Last piece of a robot arm, to which users bolt their tools. 300 a year.

- Tool side, to ISO 9409-1-50-4-M6: rim 63 h8, recess 31.5 H7, four M6 on a 50 mm circle, and a 6 H7 pin hole on that circle. The face lies 69 mm from the joint's seam.
- Joint side: goes over a seat of 71.96 mm that reaches from 1 to 11 mm past the seam. It has twelve radial M3 threads at 6 mm, and a 3 mm pin standing out at 5 mm.
- The joint is 80 mm across. A 1 mm silicone band, 11.5 mm wide, covers its screws.
- Inside it holds a circuit board of 36 x 50 mm with two M3 fixings 42 mm apart, and its wires.
- On its side, in line with the 3 mm pin, sits a tool socket with M10 x 0.75 thread.
- Load: 12 kg; at most 70 N m of bending and 55 N m of torque.
- Tools are changed often. Splashes.

The threads decide the material. Users screw tools on and off, so I choose 7075-T6, plated, with 9 mm of full M6 thread.

The shape is a turned cup. Its 16 mm floor takes the M6 holes from the front and the board's two M3 holes from behind, and none breaks through. Under the 6 mm deep recess 10 mm remain. The bore behind is 64 mm, and the board's diagonal is 62 mm, so the board fits flat against the floor on short posts.

Outside, the cup is 76 mm, with a chamfer toward the 63 mm rim. The mouth is 78 mm, so the band brings it up to the joint's 80 mm. There the wall is only 3 mm and has twelve countersunk holes. At 70 N m the stress is about 70,000 / (0.75 x π x 37.5² x 3) = 7 MPa.

The socket gets a 14 mm flat seat in the wall, 38 mm from the seam, behind the floor, so that its leads are short. A slot in the mouth takes the pin.

CAD program (build123d, mm):

```python
"""Tool flange."""

import math
from dataclasses import dataclass
from build123d import *

GAP = 0.5
HAND_DROP = 66
FLANGE_DROP = 135
BAND = 1
EASE = 0.5
TOOL_D = 76
FLANGE_D, FLANGE_RECESS, FLANGE_PCD, FLANGE_PIN, FLANGE_WALL = 63, 31.5, 50, 6, 16  # ISO 9409-1-50-4-M6
TOOL_SOCKET_Z = 38
TOOL_BOARD_HOLES = 42
BOARD = 1.6
PITCH = {2.5: 0.45, 3: 0.5, 4: 0.7, 5: 0.8, 6: 1, 8: 1.25, 10: 1.5, 12: 1.75}
CLEAR = {2.5: 2.9, 3: 3.4, 4: 4.5, 5: 5.5, 6: 6.6, 8: 9, 10: 11}
OUTPUT_Z, HUB_Z = 3, 1  # reducer's output face and the hub's underside, from the seam
READ_GAP = 1.4
WAVE = 1.5
PLATE_POST = 8
RETAINER = 2
TAIL_BEARING = 4  # width of the hollow shaft's ball bearing
SEAL = (4.5, 4)
LEG_ANGLES = (138, 98, 15)  # the three half bridges of a drive board
PIN, PIN_Z, PIN_ANGLE = (3, 10), 5, 180  # the dowels that clock hubs and links


@dataclass(frozen=True)
class Train:
    """What turns with a joint's motor, and what stands behind it. z runs from the seam toward the output."""
    name: str
    screw: float
    gear_end: float
    socket: float
    tube: float
    rotor_bore: float
    stack: float
    winding: float
    bearing: tuple  # name, bore, outside, width
    brake: tuple  # outside, length, bolt circle, screw length
    ring: float
    tracks: tuple  # reader chip, pole length of the 32 master pairs, and the radius midway between master and nonius track
    guide: float
    post: float
    post_pcd: float
    board: float

    input_d = property(lambda t: t.tube + 10)
    input_z = property(lambda t: t.gear_end - 10.5)
    rotor_z = property(lambda t: t.input_z - 2.5)
    stack_end = property(lambda t: t.rotor_z - t.stack)
    wall_z = property(lambda t: t.stack_end - t.winding - 1)
    rear_z = property(lambda t: t.wall_z - 2 - t.bearing[3])
    bearing_z = property(lambda t: t.rear_z + WAVE)
    board_z = property(lambda t: t.rear_z - t.post)
    motor_ring_z = property(lambda t: t.board_z + READ_GAP)
    shaft_end = property(lambda t: t.motor_ring_z + 1)
    output_ring_z = property(lambda t: t.board_z - BOARD - READ_GAP)
    plate_z = property(lambda t: t.board_z - BOARD - PLATE_POST)
    plate_back = property(lambda t: t.plate_z - RETAINER)
    guide_z = property(lambda t: t.plate_z + 1.2)
    tube_end = property(lambda t: t.guide_z - TAIL_BEARING)
    guide_floor = property(lambda t: t.tube_end - 0.8)
    nose_z = property(lambda t: t.tube_end - 2)
    journal = property(lambda t: t.tube - 1)
    tail = property(lambda t: (t.journal, t.journal + 6, TAIL_BEARING))
    guide_seat = property(lambda t: t.tail[1] + 3)
    flats = property(lambda t: t.bearing[1] - 2.5)


@dataclass(frozen=True)
class Size:
    """One size of arm joint: seam, strain wave unit, motor and output hub."""
    name: int
    train: Train
    ratio: int
    seam_r: float
    screw: float
    count: int
    flange: tuple  # outside, thickness, bolt circle, screw length
    body: float
    seat_z: float
    output: tuple  # outside, bolt circle, screw length
    hub: tuple  # outside, top, pocket
    radial: tuple  # the link's screws: thread, length, number
    stator: tuple  # outside, bore
    tie: tuple  # motor housing screws: thread, length
    brake: str

    tie_pcd = property(lambda s: (s.body + s.stator[0]) / 2 - 0.2)
    radial_z = property(lambda s: (HUB_Z + s.hub[1]) / 2)
    rim = property(lambda s: (s.hub[0] - s.hub[2]) / 2)
    tapped_through = property(lambda s: s is S20)  # its rim is too thin for blind holes
    dowel = property(lambda s: circle_of(s.output[1], 1, 180 / s.count))
    band_width = property(lambda s: s.hub[1] + 1)
    seal_d = property(lambda s: s.flange[0] + 1)
    land_d = property(lambda s: s.seal_d - 2 * SEAL[0])
    bridges = property(lambda s: LEG_ANGLES if s is S32 else ())
    web_z = property(lambda s: OUTPUT_Z + s.screw + 1)
    lead_r = property(lambda s: s.stator[0] / 2 - 3.5)
    lead_hole = property(lambda s: 9 if s.train is LARGE else 6)


LARGE = Train("large", screw=3, gear_end=-49, socket=38, tube=19, rotor_bore=36, stack=25, winding=5,
              bearing=(6805, 25, 37, 7), brake=(70, 18, 61, 20), ring=35, tracks=("iC-MU150", 1.5, 13.5), guide=8, post=25, post_pcd=77, board=85)
SMALL = Train("small", screw=2.5, gear_end=-36, socket=32, tube=13, rotor_bore=24, stack=18, winding=4,
              bearing=(6804, 20, 32, 7), brake=(46, 12, 39.5, 12), ring=30, tracks=("iC-MU", 1.28, 11.25), guide=6.5, post=20, post_pcd=53, board=59.5)
S32 = Size(32, LARGE, ratio=120, seam_r=75, screw=5, count=12, flange=(138, 11, 126, 20), body=115, seat_z=-21,
           output=(97, 72, 12), hub=(137, 15, 102), radial=(5, 16, 16), stator=(100, 70), tie=(4, 60), brake="large")
S20 = Size(20, SMALL, ratio=100, seam_r=45, screw=3, count=12, flange=(83, 8, 77, 14), body=70, seat_z=-17,
           output=(67, 52, 10), hub=(80, 21, 60), radial=(4, 10, 12), stator=(60, 40), tie=(2.5, 50), brake="small")
S17 = Size(17, SMALL, ratio=100, seam_r=40, screw=3, count=8, flange=(73, 6, 67, 12), body=60, seat_z=-14,
           output=(50, 40, 10), hub=(72, 11, 49), radial=(3, 10, 12), stator=(50, 34), tie=(2.5, 50), brake="small")
DOWN = (Align.CENTER, Align.CENTER, Align.MAX)


def eased(points, by=EASE):
    """A closed (r, z) outline with every outside square corner chamfered."""
    ring = [Vector(*p) for p in points]
    sense = sum(a.cross(b).Z for a, b in zip(ring, ring[1:] + ring[:1]))
    out = []
    for before, here, after in zip(ring[-1:] + ring, ring, ring[1:] + ring[:1]):
        come, go = here - before, after - here
        turn = come.normalized().cross(go.normalized()).Z
        size = min(by, 0.6 * come.length, 0.6 * go.length)
        if turn * sense > 0 and abs(turn) > 0.99 and here.X > 0:
            out += [here - come.normalized() * size, here + go.normalized() * size]
        else:
            out.append(here)
    return [(round(p.X, 4), round(p.Y, 4)) for p in out]


def outline(points):
    return Face(Wire.make_polygon([Vector(*p) for p in points]))


def spin(points, on=Plane.XY, mode=Mode.ADD):
    """Revolves an (r, z) outline about the plane's normal."""
    revolve(on.location * Plane.XZ.location * outline(points), Axis(on.origin, on.z_dir), mode=mode)


def circle_of(pcd, count, start=0):
    turns = [math.radians(start + 360 * k / count) for k in range(count)]
    return [(pcd / 2 * math.cos(a), pcd / 2 * math.sin(a)) for a in turns]


def pair(dx, dy, at=(0, 0)):
    return [(at[0] + i * dx / 2, at[1] + i * dy / 2) for i in (-1, 1)]


def spots(on, points):
    """Places on a plane, with z out of the metal."""
    return [on.location * Pos(*p) for p in points]


def outward(angle, r, z):
    return Rot(0, 0, angle) * Pos(r, 0, z) * Rot(0, 90, 0)


def radial(s, r, z):
    return [outward(360 * (k + 0.5) / s.radial[2], r, z) for k in range(s.radial[2])]


def level(z):
    return Plane.XY.offset(z)


def under(z, points):
    return [Pos(x, y, z) * Rot(180, 0, 0) for x, y in points]


def drill(places, d, depth):
    with Locations(*places):
        Cylinder(d / 2, depth, align=DOWN, mode=Mode.SUBTRACT)


def tap_blind(places, d, depth):
    drill(places, d, depth)
    drill(places, d - PITCH[d], depth + 3 * PITCH[d])


def countersink(places, d, depth):
    drill(places, CLEAR[d], depth)
    with Locations(*places), Locations((0, 0, 0.3)):
        Cone(d / 2, 1.12 * d + 0.3, 0.62 * d + 0.3, align=DOWN, mode=Mode.SUBTRACT)


def socket_end(s):
    """The end of a turned link that slides over a hub, from its bore round to its outside."""
    bore, r = s.hub[0] / 2, s.seam_r - BAND
    return [(bore, s.hub[1]), (bore, GAP), (r, GAP), (r, s.band_width)]


def clock_slot(s, z=0):
    with BuildSketch(Plane(outward(PIN_ANGLE, s.seam_r, z))) as slot:
        SlotCenterToCenter(2 * PIN_Z + 1, PIN[0])
    extrude(slot.sketch, s.hub[0] / 2 - s.seam_r - 0.5, mode=Mode.SUBTRACT)


FLANGE_Z = FLANGE_DROP - HAND_DROP
TOOL_SOCKET = Rot(0, 0, 180) * Pos(TOOL_D / 2 - 1, 0, TOOL_SOCKET_Z) * Rot(0, 90, 0)
TOOL_BOARD_POSTS = under(FLANGE_Z - FLANGE_WALL, pair(0, TOOL_BOARD_HOLES))


def tool_flange_profile():
    rim, r, floor = FLANGE_D / 2 - 0.01, TOOL_D / 2, FLANGE_Z - FLANGE_WALL
    return eased([(0, floor), (r - 6, floor), (r - 6, S17.hub[1]), *socket_end(S17), (r, S17.band_width), (r, FLANGE_Z - 10), (r - 3, FLANGE_Z - 7),
                  (rim, FLANGE_Z - 7), (rim, FLANGE_Z), (FLANGE_RECESS / 2, FLANGE_Z), (FLANGE_RECESS / 2, FLANGE_Z - 6), (0, FLANGE_Z - 6)])


with BuildPart() as flange:
    spin(tool_flange_profile())
    countersink(radial(S17, S17.seam_r - BAND, S17.radial_z), S17.radial[0], 5)
    clock_slot(S17)
    tap_blind(spots(level(FLANGE_Z), circle_of(FLANGE_PCD, 4, 45)), 6, 9)
    drill(spots(level(FLANGE_Z), circle_of(FLANGE_PCD, 1)), FLANGE_PIN, 8)
    drill([TOOL_SOCKET * Pos(0, 0, 2)], 14, 2)
    drill([TOOL_SOCKET], 10, 7)
    tap_blind(TOOL_BOARD_POSTS, 3, 7)

result = flange.part
```
